A pipette's three digit rings need an axis to turn on, and its calibration sleeve a thread to be adjusted in; this part gives both. From its lower end upwards, in a handle bore of 22.8 mm narrowing 0.6° a side, it takes the sleeve's M20 × 0.75 thread (up to 8 mm), the sleeve's 18.2 mm barrel with an O-ring of 16 × 1.5 mm at 10.5 to 12.5 mm, and must stop the barrel at 17.5 mm; a pin reaches the sleeve from the side (−y) through a 9 × 3 mm opening centred at 15 mm. The rings stand on its face at 28 mm, their bores starting at 11.14 mm and narrowing 0.6° a side up to 53.7 mm; a rod with a 7 mm clip slides through the middle, a 1.5 mm axle at x 10.5 mm ends at 24 mm, and a nut is screwed on at x 13.2, y ±5.5 mm by 2.2 mm tapping screws that reach 4.5 mm deep. Toward +x the bore opens into a channel in the handle's spine, which keys frame and nut; at the frame's lower end it is 16.4 mm wide at x 13.2 mm, and it narrows toward the rear and, by 0.6° a side, upwards. The sleeve pushes up with 16 N; 10,000 a year, autoclaved at 121 °C.

The sleeve's position sets the dose, so the frame is moulded in glass-filled PPS, which holds its shape under a steady 16 N and in steam.

The lower half is a socket. Its thread is 8.5 mm long and a tapered lead-in follows, so that the O-ring slides into its 18.6 mm bore without being cut. Draft brings that bore to 18.54 mm at the ring, so the cord is squeezed to (18.54 − 16) / 2 = 1.27 mm, by 15%, and the friction keeps the setting. A shoulder at 17.5 mm stops the sleeve.

The upper half is a spindle, 11 mm at its foot, with the same 0.6° draft as the rings. Their play is therefore 0.14 mm on the diameter at every height. Its 8.4 mm hole clears the 7 mm clip, and as the hole tapers too, the wall stays at 1.3 mm.

Two posts at the rear take the screws in 1.8 mm pilot holes. They are hollowed from below to avoid thick sections.

CAD program (OpenSCAD, mm):

```openscad
// Counter frame. A spindle for the digit rings, on a socket for the calibration sleeve. Screwed to the volume nut, it holds both ends of the stroke.

$fn = 96;
eps = 0.01;

DRAFT = 0.6;
SLOT_W = 9;
SLOT_H = 3;
BORE_D = 22.8;
CARTRIDGE_Z = 12.5;
SLEEVE_THREAD = 20;
SLEEVE_Z = 13.5;
SLEEVE_D = 18.2;
SOCKET_D = 18.6;
SOCKET_THREAD_L = 8.5;
SLEEVE_GIVE = SLEEVE_Z - CARTRIDGE_Z;  // how far calibration moves the first stop, each way
FIRST_STOP = 26;
COUNTER_Z = 40.5;
SPINDLE_D = 11;
SPINDLE_L = 25.7;
PINION_X = 10.5;
AXLE_D = 1.5;
AXLE_SEAT = 4;
POSTS = [[13.2, -5.5], [13.2, 5.5]];
POST_D = 4.6;
FIN_Y = 6.8;
PILOT_D = 1.8;

floor = COUNTER_Z - CARTRIDGE_Z;

// What a drafted wall moves in over this length.
function lean(length, taper = DRAFT) = abs(length) * tan(taper);

// A round boss or hole: d across at z0, narrowing toward z1, with a straight root behind z0.
module boss(d, z0, z1, at = [0, 0], taper = DRAFT, root = 0) {
    length = abs(z1 - z0);
    translate([at.x, at.y, z0])
        mirror([0, 0, z1 > z0 ? 0 : 1]) {
            cylinder(h = length, r1 = d / 2, r2 = d / 2 - lean(length, taper));
            if (root > 0)
                translate([0, 0, -root])
                    cylinder(h = root, d = d);
        }
}

// A rectangular pad: w by h at z0, narrowing toward z1.
module pad(w, h, z0, z1, at = [0, 0], taper = DRAFT) {
    inset = 2 * lean(z1 - z0, taper);
    translate([at.x, at.y, z0])
        linear_extrude(height = z1 - z0, scale = [(w - inset) / w, (h - inset) / h])
            square([w, h], center = true);
}

module calibration_slot(level = 0) {
    r = 0.5;
    rotate([90, 0, 0])
        hull()
            for (x = [-1, 1], y = [-1, 1])
                boss(2 * r, 15, 7.5, at = [
                    x * (SLOT_W / 2 - r),
                    FIRST_STOP + SLOT_H / 2 - level + y * (SLOT_H / 2 - r)
                ]);
}

// Two posts, each on a fin, that key the frame, and the nut on it, in the handle's spine.
module posts(d, height, fin_height) {
    for (p = POSTS) {
        boss(d, 0, height, at = p);
        pad(4, 1.8, 0, height, at = [p.x - 2, sign(p.y) * FIN_Y]);
        pad(3.2, 2.2, 0, fin_height, at = [p.x - 4, sign(p.y) * FIN_Y]);
    }
}

// Inside the counter frame: the sleeve's thread, a lead-in and a bore for its friction ring, its upper stop, and the way for the rod.
module socket_room() {
    stop = FIRST_STOP + SLOT_H + SLEEVE_GIVE - CARTRIDGE_Z;
    boss(SLEEVE_THREAD, -eps, SOCKET_THREAD_L, taper = 0);
    boss(SLEEVE_THREAD, SOCKET_THREAD_L, SOCKET_THREAD_L + 1.5, taper = 30, root = eps);
    boss(SOCKET_D, SOCKET_THREAD_L, stop, root = eps);
    boss(SLEEVE_D - 1.2, stop, floor - 2, root = eps);
    boss(8.4, floor - 2, floor + SPINDLE_L + eps, root = eps);
}

difference() {
    union() {
        boss(BORE_D - 0.2, 0, floor);
        boss(SPINDLE_D, floor, floor + SPINDLE_L, root = eps);
        posts(POST_D + 2 * lean(floor), floor, floor);
        pad(2.4, 3.6, 0, floor, at = [11.6, 0]);  // carries the axle
    }
    socket_room();
    calibration_slot(CARTRIDGE_Z);
    boss(AXLE_D + 0.06, floor, floor - AXLE_SEAT, at = [PINION_X, 0], taper = 0, root = eps);
    boss(AXLE_D + 0.7, floor, floor - 0.6, at = [PINION_X, 0], taper = 30, root = eps);
    for (p = POSTS) {
        boss(2.8, 0, floor - 6, at = p, root = eps);
        boss(PILOT_D, floor + eps, floor - 6 - eps, at = p, taper = 0);
    }
}
```
